An unmanned survey aircraft is tail-heavy when it flies with little or no payload. A removable ballast in its nose puts that right.

- Mass: 1.8 to 2.0 kg.
- It goes in from behind, through a round 72.5 mm opening in a nylon frame 12 mm thick. Distances below run forward from that frame's rear face, on the opening's axis.
- Room in the tapering nose: 38 mm radius at 40 mm, 25 mm at 67 mm, and nothing beyond 70 mm.
- A flat bar, 4 mm thick, lies across the frame's rear face and holds the ballast. It has one central 6.6 mm hole for an M6 × 12 screw.
- Load: 3.8 g in flight, about 75 N, with engine vibration.
- Damp air; crews handle it often.
- 40 a year.

The room holds roughly a quarter of a litre. Aluminium of that volume would weigh under 0.7 kg, and steel gives the mass cheaply, so this is mild steel, turned in two chuckings and zinc-plated against damp and handling.

The rear 40 mm is a 72 mm cylinder that slides through the opening with 0.25 mm all round and rests in the frame. Ahead of it a cone narrows over 27 mm to 49 mm, following the nose, and a short chamfer ends it. The whole is 68 mm long. Its volume of 243 cm³ gives 1.9 kg.

The rear face lies flush with the frame, so the bar pulls against both. One M6 thread, 16 mm deep, takes the screw, of which 8 mm reaches in past the bar. A 0.5 mm chamfer breaks the rear edge.

CAD program (FreeCAD, mm):

```python
"""Trim weight. Flown with no payload or up to 8 kg of it, and taken out for more.
z runs aft from its nose end, so the frame's rear face lies at z = 68."""

import FreeCAD as App
import Part
from FreeCAD import Vector

TRIM_D = 72
TRIM_NOSE_D = 48
TRIM_Y = (48, 76, 116)
Z = Vector(0, 0, 1)


def bores(holes):
    """Drilled holes, each given by its start, direction, diameter and depth."""
    return [Part.makeCylinder(d / 2, depth, start, way) for start, way, d, depth in holes]


TRIM_PROFILE = [(TRIM_NOSE_D - 2, 0), (TRIM_NOSE_D + 1, 1), (TRIM_D, TRIM_Y[1] - TRIM_Y[0]), (TRIM_D, TRIM_Y[2] - TRIM_Y[0] - 0.5), (TRIM_D - 1, TRIM_Y[2] - TRIM_Y[0])]
TRIM_HOLES = [(Vector(0, 0, TRIM_PROFILE[-1][1]), -Z, 6, 16)]  # M6


def turned(profile):
    """A round piece about z from its outline, given as diameter and z."""
    points = [Vector(d / 2, 0, z) for d, z in profile]
    face = Part.Face(Part.makePolygon(points + [points[0]]))
    return face.revolve(Vector(0, 0, 0), Z, 360)


weight = turned([(0, 0), *TRIM_PROFILE, (0, TRIM_PROFILE[-1][1])])
weight = weight.cut(bores(TRIM_HOLES))

result = weight
Part.show(result)
```
